- Holds heat inside a horizontal quartz furnace tube, and shades the rubber seals at the tube's end from the glowing middle.
- Datum: the middle of the heated length. The heaters end 216 mm from it and the furnace's outer insulation at 326 mm; the plug belongs between these.
- Tube bore: 74 mm. The plug lies loose in it and is drawn out by hand at each loading, without scratching the quartz.
- A hook pulls on an eye of 1.6 mm heating wire. The eye's two legs run lengthways through the plug, 24 mm apart, and it stands 20 mm out of the outer face.
- Process gas and vacuum pumping must get past.
- The inner face looks into the furnace's middle, which runs at up to 1100 °C without end and 1200 °C at the peak; under vacuum, at up to 1000 °C.
- One at each end, 80 a year.

A light, loose stopper that stands 1200 °C at the peak and slides on glass: ceramic fibre board of the 1260 °C grade does both, and is soft enough not to scratch quartz.

- **Diameter:** 70 mm in the 74 mm bore. The plug lies on the bottom with 4 mm free above it, so it doesn't jam.
- **Length:** 60 mm. With the eye it takes up a little over 80 of the 110 mm between heaters and the insulation's end.
- **Gas:** a 14 mm bore adds 154 mm² in the middle to the 452 mm² round the rim.
- **Eye holes:** two of 5 mm, 16 mm above the axis, with 10.5 mm of fibre between them and the bore. They are much wider than the wire, so its legs thread through easily.
- **Edges:** 2 mm chamfers on the outer rims, as a sharp fibre edge crumbles when it slides.
- **Process:** milled from both ends, so each cut goes only 30 mm deep.

The model, in FreeCAD:

```python
"""Tube plug. The origin is its own middle, 250 mm from the middle of the heated length; Z runs outward along the tube, Y up."""

import FreeCAD as App
import Part
from FreeCAD import Vector

BLOCK_BEVEL = 2
PLUG_D = 70
PLUG_BORE = 14
PLUG_L = 60
EYE_HOLE = 5
EYE_HALF = 12
EYE_HEIGHT = 16
EYE_HOLES = [(-EYE_HALF, EYE_HEIGHT), (EYE_HALF, EYE_HEIGHT)]


def disc(d, start, end, spot=(0, 0)):
    return Part.makeCylinder(d / 2, end - start, Vector(*spot, start))


plug = disc(PLUG_D, -PLUG_L / 2, PLUG_L / 2)
rims = [e for e in plug.Edges if isinstance(e.Curve, Part.Circle)]
plug = plug.makeChamfer(BLOCK_BEVEL, rims)

holes = [disc(PLUG_BORE, -PLUG_L / 2 - 1, PLUG_L / 2 + 1)]
holes += [disc(EYE_HOLE, -PLUG_L / 2 - 1, PLUG_L / 2 + 1, spot) for spot in EYE_HOLES]
plug = plug.cut(holes)

result = plug
Part.show(result)
```
